- Keeps drops out of the drive space of a sampler, behind the long slot through which its arm moves sideways.
- Datum: machine's middle, x right; z up from the bench; mm.
- Fixed to the front edges of two plates by M3 threads at x -165 and 157, z 160 and 296.
- A 25 mm square arm passes through, its axis at z 265, x -127 to 125.
- Beside the arm, 20 to the right of its axis, a switch 6.3 wide and 24.5 tall passes too.
- The moving carriage runs 2 mm behind the plates' front edges.
- Height available: z 132 to 317.
- Only drops and its own weight load it; water, methanol and acetonitrile.
- 200 a year.

A flat sheet on the four threads does the job, so I laser-cut it from 1.5 mm aluminium 5052 with no bends, deburr it and have it anodised black. It lies against the plates' front edges and leaves the carriage its full 2 mm.

The opening sets how much gets in. I make it 29 high, 2 mm over and under the arm. It runs from x -146 to 151. On the left that is 6.5 past the arm's side. On the right the switch reaches 148.2 at the end of travel, so the slot must go further there and still has 2.8 to spare.

The outline, 331 x 176, stops 1 mm under the upper limit. Holes of 3.4 let the sheet settle on its screws. The slot itself stays open: this shield catches drops, not a stream. The sheet is aluminium because drops of all three liquids leave it sound. ABS would weigh 80 g instead of 200, but acetonitrile attacks it, and behind the slot a splash is hard to see or reach, so it would stay there and craze the sheet. Four M3 screws carry 200 g with ease.

The model, in FreeCAD:

```python
"""Splash shield of aluminium 5052 sheet, black anodised, drawn lying flat: x is the machine's, y is its height z over the bench, and z runs forward from the plates' front edges."""

import FreeCAD as App
import Part
from FreeCAD import Vector

CLEAR = {3: 3.4, 4: 4.5, 5: 5.5}
SLOT_H = 29
CHASSIS_X = (-168.5, 160.5)
PLATE_T, LEFT_PLATE_X, RIGHT_PLATE_X = 6, -162, 154  # inner faces
PLATE_MID_XS = (LEFT_PLATE_X - PLATE_T / 2, RIGHT_PLATE_X + PLATE_T / 2)
PLATE_SCREW_ZS = (160, 296)
SHIELD_T, SHIELD_Z, SHIELD_SLOT_X = 1.5, (140, 316), (-146, 151)
ARM_Z = 265


def about(size, centre=0):
    return (centre - size / 2, centre + size / 2)


def span(u, v, r):
    """A block as thick as the sheet between two pairs of limits, with its upright edges rounded."""
    block = Part.makeBox(u[1] - u[0], v[1] - v[0], SHIELD_T, Vector(u[0], v[0], 0))
    return block.makeFillet(r, [e for e in block.Edges if e.BoundBox.ZLength > SHIELD_T / 2])


PLATE_SCREWS = [(x, v) for x in PLATE_MID_XS for v in PLATE_SCREW_ZS]

shield = span((CHASSIS_X[0] - 1, CHASSIS_X[1] + 1), SHIELD_Z, 4)
shield = shield.cut(span(SHIELD_SLOT_X, about(SLOT_H, ARM_Z), 1))
for x, y in PLATE_SCREWS:
    shield = shield.cut(Part.makeCylinder(CLEAR[3] / 2, SHIELD_T + 2, Vector(x, y, -1)))

result = shield
Part.show(result)
```
